- Where: upright in the middle of the nose of a towed underwater cage.
- It joins a sill below to a beam above. Sill top and beam underside are 425 mm apart, and both have their front faces in the nose plane.
- The beam is 50 mm deep fore and aft; the sill is 40 mm.
- Behind it stands an upright instrument, 100 mm in diameter on the same centreline. Its front is 129 mm aft of the nose plane. The stem should shield it from knocks.
- Load: 1 kN against the nose, at the worst height.
- Seawater at 35 MPa, so no sealed hollows.
- One a year.

The instrument sets the width: a 100 mm face in front of a 100 mm body covers it fully. A 100 × 50 × 5 channel in S235 gives that face with its web and matches the beam's 50 mm depth. A box section would have to be drained; an open channel floods by itself.

The web faces forward and the flanges point aft. They end 50 mm behind the nose plane, which leaves 79 mm to the instrument.

A 1 kN knock at mid-height bends it with 1,000 × 425 / 4 = 106 N m. On the weak axis, 6.3 cm³, that is 17 MPa, so shielding and not strength decides the section.

It is one square-cut length of 425 mm with no holes, welded at both ends.

The model, in OpenSCAD:

```openscad
// Stem.

$fn = 96;

TOP = 820;
RAIL = [100, 50, 5];  // w, h, wall
POST = [75, 40, 4];
FLOOR = 220;          // the underside of the sill
EAVE = TOP - RAIL[0]; // the underside of the beam
STEM = EAVE - FLOOR - POST[0];
eps = 0.01;

module channel(section) {
    w = section[0];
    h = section[1];
    wall = section[2];
    difference() {
        translate([-w / 2, 0])
            square([w, h]);
        translate([-w / 2 + wall, wall])
            square([w - 2 * wall, h - wall + eps]);
    }
}

linear_extrude(STEM)
    channel(RAIL);
```
